A welding cart has a thin sheet cover that is lowered over its frame and units. This part holds the cover's outline true, once at the bottom and once at the top.

Requirements, in mm from the cart's middle:
- The cover's sheets are 1.52 thick and measure 1,200 × 700 outside, with 60 corner radii.
- Four posts, 38.1 square at (±548, ±290), must pass through while the cover is lowered.
- The floor below has 5.5 screw holes at x ±130 and ±390, y ±321.
- Two uprights, 6.35 × 25.4, end on it at x 250 and 370, between y 323 and 349. They bring in about 110 N sideways from a gas cylinder.
- Indoors, dusty.
- Needed: 240 a year.

Thin sheet won't keep a 1.2 m outline by itself, so a flat ring inside it acts as both stiffener and welding template. The ring's outer edge is the cover's outline less one sheet thickness: 1,197 × 697 mm with 58.5 mm corners.

The opening is 1,147 × 625 mm. It clears the posts by 6.4 mm lengthwise and 3.4 mm crosswise. The long sides stay 36 mm wide, enough for the uprights to land on and for the screw holes, which keep 6 mm of metal to the opening.

Laser-cut S235 plate of 4.76 mm gives the M5 screws about six turns of thread, so no nuts have to be held inside. Top and bottom use the same piece. The threads in the upper one stay empty, which costs less than handling a second part.

The model, in build123d:

```python
"""Shell ring."""

import functools
from build123d import *

SKIN = 1.52
PLATE = 4.76
CART_L, CART_W, CORNER_R = 1200, 700, 60
RING_OPENING = (1147, 625)
SHELL_SCREWS = [(x, j * 321) for x in (-390, -130, 130, 390) for j in (-1, 1)]
CUT = Mode.SUBTRACT


def holes(points, d):
    """Round holes in the sketch at hand."""
    with Locations(list(points)):
        Circle(d / 2, mode=CUT)


def cart_outline(inset):
    RectangleRounded(CART_L - 2 * inset, CART_W - 2 * inset, CORNER_R - inset)


@functools.cache
def make_shell_ring():
    with BuildPart() as shell_ring:
        with BuildSketch():
            cart_outline(SKIN)
            RectangleRounded(*RING_OPENING, 10, mode=CUT)
            holes(SHELL_SCREWS, 5)
        extrude(amount=PLATE)
    return shell_ring.part


result = make_shell_ring()
```
